In a wet solenoid tube, something has to stop the flux from running along the wall past the working gap. That is this ring's whole job, and it must hold oil at 160 bar while doing it.

Take z = 0 at the outer edge of its joint with the steel pole piece. The pole piece ends in a male cone, 19.4 mm at z = 0 and 16.6 mm at z = 2, with 0.3 mm flats at both ends. On the other side a mild steel guide tube continues the wall and will be cut to match your end. Both joints are furnace brazed.

The finished tube is 20 mm outside, where a coil slides over it, and 16 mm inside, where the armature runs. The armature's face rests at z = 2 and moves 2.6 mm towards the pole, with a working gap of 2.7 mm at rest. Plan for 40,000 rings a year.

Flux takes the easier path, so the ring has to be non-magnetic and clearly longer than the 2.7 mm working gap. I turn it from 304 tube, which also stands the brazing furnace.

It is 10 mm long outside and 6 mm at the bore, more than twice the gap. Both ends are hollow cones 2 mm deep. The first fits the pole piece, and I repeat it for the guide tube so that both joints centre themselves. Each cone offers about 138 mm² of braze, against 113 mm² for a plain butt joint. The end load is 16 MPa × 201 mm² = 3.2 kN, so the braze sees about 23 MPa. The 0.3 mm flats spare the cones a feather edge.

With a 2 mm wall, pressure puts 73 MPa on the bore, which annealed 304 carries well. Bore and outside are ground after brazing, together with the neighbouring parts.

CAD program (build123d, mm):

```python
"""Gap ring."""

from build123d import *

TUBE_D = 20
TUBE_BORE = 16
SCARF_L = 2
SCARF_LAND = 0.3
RING_L = 10


def scarf(z, way):
    """The brazed cone joint of the core tube, from the outside at z to the bore."""
    tip = z + way * SCARF_L
    return [(TUBE_D / 2, z), (TUBE_D / 2 - SCARF_LAND, z), (TUBE_BORE / 2 + SCARF_LAND, tip), (TUBE_BORE / 2, tip)]


with BuildPart() as ring:
    with BuildSketch(Plane.XZ):
        Polygon(*scarf(0, 1)[::-1], *scarf(RING_L, -1), align=None)
    revolve(axis=Axis.Z)

result = ring.part
```
